- Anchors the free end of a brace's strap, which is pulled through, folded back and gripped on itself.
- Datum: the flat metal face it sits on; x toward the incoming strap.
- Strap: webbing 38 mm wide and 1.5 thick, arriving along the face. One hand must be able to feed its tip through.
- Mounting: two 3 mm rivets, 24 apart across the strap, on sheet 1.5 to 3 mm thick.
- Load: 154 N along the strap, half of a cuff's worst side force of 308 N.
- Used on four cuffs and two shoulder straps: 300 a year.
- Worn over clothing or bare skin; sweat.

A strap tip has to find its way blind, so the passage is generous: 40 mm wide and 4.5 mm high under the bar, three times the webbing's thickness. Past the bar a ramp rises from 0.7 mm to 2.7 mm and turns the tip up the slot.

The bar is 8 × 3 mm with round edges, laid flat so that its deep side faces the pull. With 154 N spread over 40 mm, the moment is 154 × 40 / 8 = 770 N mm. The rounded section's modulus is about 25 mm³, giving 30 MPa, which PA12 bears with a modest margin. Side walls 3 mm thick carry the bar.

The base is 10 mm long with two 3.2 mm rivet holes and a small window between them. The whole buckle is 46 mm wide and 9 mm high. Powder printing forms bar, ramp and walls in one piece, without a mould.

The part in CadQuery (millimetres):

```python
"""Buckle."""

import cadquery as cq

SMALL_RIVET_HOLE = 3.2
BUCKLE_L, BUCKLE_NOSE = 24, 0.5
BUCKLE_W = 46
BUCKLE_H = 9
BUCKLE_BASE = 10
BUCKLE_BASE_T = 2.7
BUCKLE_SLOT = 40
BUCKLE_WINDOW = (4, 10)
RAMP_L, RAMP_TOE = 2, 0.7  # turns the strap's tip up the slot
BAR_D = 3
BAR_AT, BAR_END = 17.5, BUCKLE_L - BAR_D / 2  # the middles of the flat bar's round edges
BAR_CLEAR = 4.5  # under the bar: three times the strap's thickness
BAR_Z = BAR_CLEAR + BAR_D / 2
SMALL_RIVET_PITCH = 24

BUCKLE_RIVET = (BUCKLE_BASE / 2, 0, BUCKLE_BASE_T)

buckle = (
    cq.Workplane("XZ")
    .polyline([(0, 0), (BUCKLE_L + BUCKLE_NOSE, 0), (BUCKLE_L + BUCKLE_NOSE, BUCKLE_H), (BUCKLE_BASE, BUCKLE_H), (0, BUCKLE_BASE_T + 1)])
    .close()
    .extrude(BUCKLE_W / 2, both=True)
)
for x, z, radius in [(BUCKLE_L + BUCKLE_NOSE, BUCKLE_H, 2), (BUCKLE_BASE, BUCKLE_H, 4), (0, BUCKLE_BASE_T + 1, 1)]:
    buckle = buckle.edges("|Y").edges(cq.selectors.NearestToPointSelector((x, 0, z))).fillet(radius)

slot = (
    cq.Workplane("XZ")
    .polyline([(-1, BUCKLE_BASE_T), (BUCKLE_BASE, BUCKLE_BASE_T), (BUCKLE_BASE + RAMP_L, RAMP_TOE), (BUCKLE_BASE + RAMP_L, -1), (BUCKLE_L + 1, -1),
               (BUCKLE_L + 1, BUCKLE_H + 1), (-1, BUCKLE_H + 1)])
    .close()
    .moveTo((BAR_AT + BAR_END) / 2, BAR_Z)
    .slot2D(BAR_END - BAR_AT + BAR_D, BAR_D)
    .extrude(BUCKLE_SLOT / 2, both=True)
)
window = cq.Sketch().rect(*BUCKLE_WINDOW).vertices().fillet(0.8)

result = (
    buckle.cut(slot)
    .copyWorkplane(cq.Workplane("XY", origin=BUCKLE_RIVET))
    .pushPoints([(0, side * SMALL_RIVET_PITCH / 2) for side in (-1, 1)])
    .hole(SMALL_RIVET_HOLE)
    .copyWorkplane(cq.Workplane("XY", origin=BUCKLE_RIVET))
    .placeSketch(window)
    .cutBlind(-BUCKLE_BASE_T)
)
```
